- Coolant runs across the steel deck of a band saw's base and falls over the deck's left edge into a chip pit. This piece keeps it off the cable and hose seals in the wall below that edge.
- Datum: the rear wall's inner face. The seals take up the first 306 mm of the edge. The front wall stands at 688.
- Coolant needs a free way over the rest of the edge.
- The rear wall's rim is 38 above the deck. If chips block the free way, coolant must still spill into the pit and not over the rim.
- Load: only running coolant and loose chips. The deck is 12 mm mild steel, and is painted after welding.
- Yearly need: 300.

A low dam along part of the edge is enough, so this is a piece of 6 mm flat bar in S235, sawn to length and welded to the deck before painting. It needs no holes or bends.

Its length is 314 mm. Starting at the rear wall, it ends 8 mm beyond the last seal, and leaves 374 mm of the edge open for the coolant.

It is 16 mm high. That is 22 mm lower than the rear rim, so if chips dam up the open part, coolant runs over the kerb into the pit before it can reach the floor of the shop.

CAD program (build123d, mm):

```python
"""Deck kerb. Leads the coolant that runs off the deck past the seals in the wall below its edge.

The rear wall's inner face is at y = -384, the front is toward +y, and the deck's top is at z = 0.
"""

from build123d import *

def about(size, middle=0):
    """The two ends of a size that is centred on middle."""
    return middle - size / 2, middle + size / 2


REAR = -390
FRONT = 310
WALL = 6
INNER_Y = (REAR + WALL, FRONT - WALL)
KERB_Y, KERB_H = (INNER_Y[0], -70), 16


def block(x, y, z, mode=Mode.ADD):
    with Locations((min(x), min(y), min(z))):
        Box(*(abs(b - a) for a, b in (x, y, z)), align=Align.MIN, mode=mode)


with BuildPart() as p:
    block(about(WALL), KERB_Y, (0, KERB_H))

result = p.part
```
